- Anchors the fixed end of an actuator that opens a sweeper's tail door.
- Datum: the middle of the top face of a 25 mm square roof bar that runs across the machine.
- It holds a 14 mm stud across the machine, 87 mm above the datum and 16 mm behind it. The actuator's eye sits on the stud, its middle 19 mm inboard of this part's middle.
- The actuator points to the rear, 6° to 15° below level. Its body is 40 mm wide, begins 14 mm from the stud's axis and reaches 55 mm below its own centre line.
- The roof skin is about 105 mm above the datum.
- Peak force: 1,500 N, either way.
- Dry side of the roof, some dust. Two per machine, 200 a year.

The force acts high above a narrow bar: 1,500 N × 87 mm = 130 N·m at the foot. The foot can be 24 mm long on the 25 mm bar. In 10 mm S235 plate the modulus is 960 mm³ and the stress 136 MPa. A 6 mm plate would already see 227 MPa in bending. The eye's 19 mm offset adds 29 N·m of twist, which also favours the thick plate.

The foot stands ahead of the hole, and the rear edge leans forward from the hole down to it. This keeps the plate clear of the actuator's body as it dips to 15°. Behind the hole the plate ends at 13.2 mm, inside the 14 mm limit. Its top is 102 mm above the bar, under the roof.

The stud sits in a 14.2 mm hole and is welded. The plate is laser-cut flat and needs no bend.

The model, in CadQuery:

```python
"""Door lug. Its foot stands ahead of its hole, clear of the actuator's gearbox.
x and z are the machine's, to the rear and up: the datum lies at x = 1450, z = 1015. y = 0 is the middle of the plate."""

import cadquery as cq

HOOP_TOP = 1015
ROOF_BAR_X = (1450, 1696)
GATE_ANCHOR = (ROOF_BAR_X[0] + 16, 1102)

(x, z), foot = GATE_ANCHOR, ROOF_BAR_X[0]
p = (
    cq.Workplane("XZ")
    .polyline([(foot - 12, HOOP_TOP), (foot + 12, HOOP_TOP), (x - 2, z - 55), (x + 13.2, z - 2), (x + 13.2, z + 15), (foot - 12, z + 15)])
    .close()
    .extrude(5, both=True)
    .edges(cq.selectors.NearestToPointSelector((x - 2, 0, z - 55))).fillet(40)
    .edges(cq.selectors.NearestToPointSelector((x + 13.2, 0, z - 2))).fillet(13)
    .faces(">Z").edges("|Y").fillet(12)
)
p = p.cut(cq.Workplane("XZ").moveTo(*GATE_ANCHOR).circle(14.2 / 2).extrude(5, both=True))

result = p
```
